- Two of these, one on each side of a steel column, let a hoist lift the robot.
- The column is a 300 × 250 mm tube with 8 mm walls, welded and painted. Datum: its front face and the side that the lug stands on.
- Place: 1,910 mm above the floor, in a strip from 125 to 158 mm behind the front face. A cable duct and a moving drag chain border the strip. The duct, behind the strip, lies on the column's side and stands 41 mm proud of it. The chain, in front of the strip, passes 113 mm off the column's side at the lug's height.
- Slings rise straight up to a spreader beam. Higher up, a head plate stands 20 mm proud of the column's side.
- The sling hook is up to 25 mm thick.
- Load: the robot weighs 750 kg. One lug must bear all of it, 7.4 kN, if the other sling goes slack.
- 120 a year.

The pull has to pass outside the head plate, and the hook outside the duct. For the head plate alone, a 60 mm lug would do, with the hole's centre 30 mm off the column, 10 mm beyond the plate's edge. A 30 mm hole admits the 25 mm hook, but there the duct would leave the hook no room. It would stand close behind the hole, and the strip leaves at most 21 mm between it and the lug. So the lug is 90 mm long, with the hole's centre 60 mm off the column. The hook then passes 6 mm outside the duct, and the lug's tip stays 23 mm nearer the column than the chain.

The lug is a flat piece of 12 mm S235, laser-cut and welded on edge. It fits easily in the 33 mm strip. It is 80 mm tall at the weld and tapers towards 60 mm at the tip, because the bending moment grows towards the column.

With the whole robot on one lug, the moment at the weld is 7,400 × 60 = 444,000 N mm. Over 12 × 80² / 6 = 12,800 mm³ that is 35 MPa. Above the hole about 18 mm of plate remains, and tearing out there means 7,400 / (2 × 18 × 12) = 17 MPa of shear. S235 bears both easily.

The outer corners are rounded to 22 mm, since people and cables pass close by.

The part in build123d (millimetres):

```python
"""Lifting lug, lying flat. The origin is at mid-height of the welded edge; x runs out from the column, and y is up."""

from math import radians, sin, tan
from build123d import *

BELOW = (Align.CENTER, Align.CENTER, Align.MAX)
CUT = Mode.SUBTRACT


def on_top(z, points=((0, 0),)):
    return [Pos(x, y, z) for x, y in points]


PLATE_T = 12
LUG_L = 90
LUG_H = 80
LUG_TIP = 60
LUG_HOLE = 30
LUG_HOLE_X = 60  # so far out that the hook passes outside the cable duct


def outline(*corners):
    """A face through corners (x, y), rounded where a radius follows."""
    points, runs = [Vector(c[:2]) for c in corners], []
    for k, (corner, p) in enumerate(zip(corners, points)):
        r = corner[2] if len(corner) > 2 else 0
        a, b = (points[k - 1] - p).normalized(), (points[(k + 1) % len(points)] - p).normalized()
        half = radians(a.get_angle(b)) / 2
        runs.append([p + a * (r / tan(half)), p + (a + b).normalized() * (r / sin(half) - r), p + b * (r / tan(half))] if r else [p])
    edges = []
    for run, after in zip(runs, runs[1:] + runs[:1]):
        edges += [Edge.make_three_point_arc(*run)] if len(run) == 3 else []
        edges += [Edge.make_line(run[-1], after[0])] if (run[-1] - after[0]).length > 1e-6 else []
    return Face(Wire(edges))


def holes(d, depth, places):
    with Locations(*places):
        Cylinder(d / 2, depth, align=BELOW, mode=CUT)


with BuildPart() as lug:
    with BuildSketch():
        add(outline((0, -LUG_H / 2), (LUG_L, -LUG_TIP / 2, 22), (LUG_L, LUG_TIP / 2, 22), (0, LUG_H / 2)))
    extrude(amount=PLATE_T)
    holes(LUG_HOLE, PLATE_T, on_top(PLATE_T, [(LUG_HOLE_X, 0)]))

result = lug.part
```
